A fuse tube stands on a folding joint, and this fitting joins the two. Use the joint's 6 mm pin as datum. The tube, 25 mm outside, has its axis 25 mm in front of the pin and its open end 27 mm below it. A round notch, 4.6 mm across, crosses the tube's front wall to take a 4 mm cross pin; its centre is 38 mm in front of the joint's pin and 1 mm below it. The mating arm has an eye 14 mm wide and 7.5 mm in radius. It needs a flat to stop against 8 mm in front of the pin, meeting it 18 to 22 mm below, when the joint is straight. When the joint has folded 45 degrees, the arm's heel must meet the same flat 7 mm above the pin. A sprung latch with two teeth, 18 mm across, must find an edge to hook over 35.5 to 39.5 mm below the pin and about 5 mm in front of it. When the holder falls open, the joint is knocked straight with up to 145 N m. Fault gas leaves through the tube's open end, and the fitting lives outdoors.

The knock is what loads this piece. It acts between the stop and the pin, about 20 mm apart, so the pin pulls with 145 N m / 0.02 m, roughly 7 kN. Two lugs, each 4.5 mm thick, share that at about 135 MPa of bearing pressure.

Investment casting in aluminium bronze forms the tube socket, fork and catch together. Both lugs are then drilled in one line, so the pin runs true. The slot between them is 15 mm wide, which gives the eye 0.5 mm on each side.

The flat back of the slot is the joint's stop, so no extra part is needed. From it a 4 mm thick catch reaches down to 39.5 mm below the pin, 18 mm wide to meet both teeth.

The socket is 31.5 mm long and 30 mm outside. The tube is bonded in its 25.3 mm bore, held by one 4 mm cross pin, and passes right through, so gas leaves below the socket.

The model, in build123d:

```python
"""Bottom ferrule.

The origin is the pivot on which the whole holder swings (PIVOT); x runs down and z to the front.
The joint's pin, TOGGLE, lies 47 mm above the origin and 13 mm in front of it.
"""

from math import cos, radians, sin
from build123d import *

FOOT = (Align.CENTER, Align.CENTER, Align.MIN)
HEAD = (Align.CENTER, Align.CENTER, Align.MAX)


def turned(point, angle, about=(0, 0)):
    """A point given from `about`, after turning the way the holder opens."""
    c, s = cos(radians(angle)), sin(radians(angle))
    return about[0] + point[0] * c + point[1] * s, about[1] - point[0] * s + point[1] * c


BLADE_KNEE = 66
BLADE_L = 70
TILT = 20
BLADE_TIP = turned((0, BLADE_L), TILT, (0, BLADE_KNEE))
AXIS_Z = BLADE_TIP[1]
TUBE_Z = AXIS_Z + 200
PIVOT = (291, AXIS_Z + 162)
TUBE_TOP = -182
FERRULE_D = 30
BLEND_R = 0.5
TOGGLE = (-47, 13)
EYE_R = 7.5
TRUNNION_W = 14
PLAY = 0.5
TOGGLE_HOLE = 6.1
BORE_Z = TUBE_Z - PIVOT[1]
LUG_R, LUGS_W, BOTTOM_FERRULE_L = 7.5, 24, 31.5
BACK_Z = TOGGLE[1] + EYE_R + PLAY  # the ferrule's back stops the toggle both ways
CATCH_Z = 14
CATCH_T = 4
FLIPPER_W = 18
HUB_R = 7.5
FERRULE_BORE = 25.3
PIN_D, PIN_L, PIN_BOSS_R = 4, 18, 4.5
PINS = [(13, -18), (-13, -28), (13, -427)]  # all the holder's cross pins, forward of the tube's axis or behind it, and down from its top end
BOTTOM_PIN = (TUBE_TOP - PINS[2][1] - PIVOT[0], BORE_Z + PINS[2][0])  # the last of them, from PIVOT


def rounded(corners):
    """A face from (x, y, radius) corners."""
    with BuildSketch() as face:
        Polygon(*[c[:2] for c in corners], align=None)
        for x, y, radius in corners:
            if radius:
                fillet(face.vertices().sort_by_distance((x, y))[0], radius)
    return face.sketch


def across(x, z, y=0):
    """A place whose z runs up along the tube."""
    return Location((x, y, z), (0, -90, 0))


drilled = True

start = TOGGLE[0] - LUG_R
end = start + BOTTOM_FERRULE_L
with BuildPart() as ferrule:
    with BuildSketch(Plane.XZ):  # lugs
        with Locations(TOGGLE):
            Circle(LUG_R)
            Rectangle(2 * LUG_R, BORE_Z - TOGGLE[1], align=(Align.CENTER, Align.MIN))
    extrude(amount=LUGS_W / 2, both=True)
    with Locations((TOGGLE[0], 0, BACK_Z)):
        Box(2 * LUG_R, TRUNNION_W + 2 * PLAY, FERRULE_D, align=HEAD, mode=Mode.SUBTRACT)
    with BuildSketch(Plane.XZ):  # back and catch
        add(rounded([(start, BACK_Z, 0), (end, BACK_Z, 3), (end + 7, CATCH_Z, 3), (-HUB_R, CATCH_Z, 0.5),
                     (-HUB_R, CATCH_Z + CATCH_T, 0.5), (end + 9, CATCH_Z + CATCH_T, 3), (end, BACK_Z + CATCH_T, 0),
                     (end, BORE_Z, 0), (start, BORE_Z, 0)]))
    extrude(amount=FLIPPER_W / 2, both=True)
    fillet(ferrule.edges(Select.NEW), BLEND_R)
    with Locations(Plane.XZ), Locations(BOTTOM_PIN):
        Cylinder(PIN_BOSS_R, PIN_L)
    with Locations(across(end, BORE_Z)):
        Cylinder(FERRULE_D / 2, BOTTOM_FERRULE_L, align=FOOT)
        fillet(ferrule.edges(Select.NEW), BLEND_R)
        Hole(FERRULE_BORE / 2)
    if drilled:
        for place, d in (BOTTOM_PIN, PIN_D), (TOGGLE, TOGGLE_HOLE):
            with Locations(Plane.XZ), Locations(place):
                Hole(d / 2)

result = ferrule.part
```
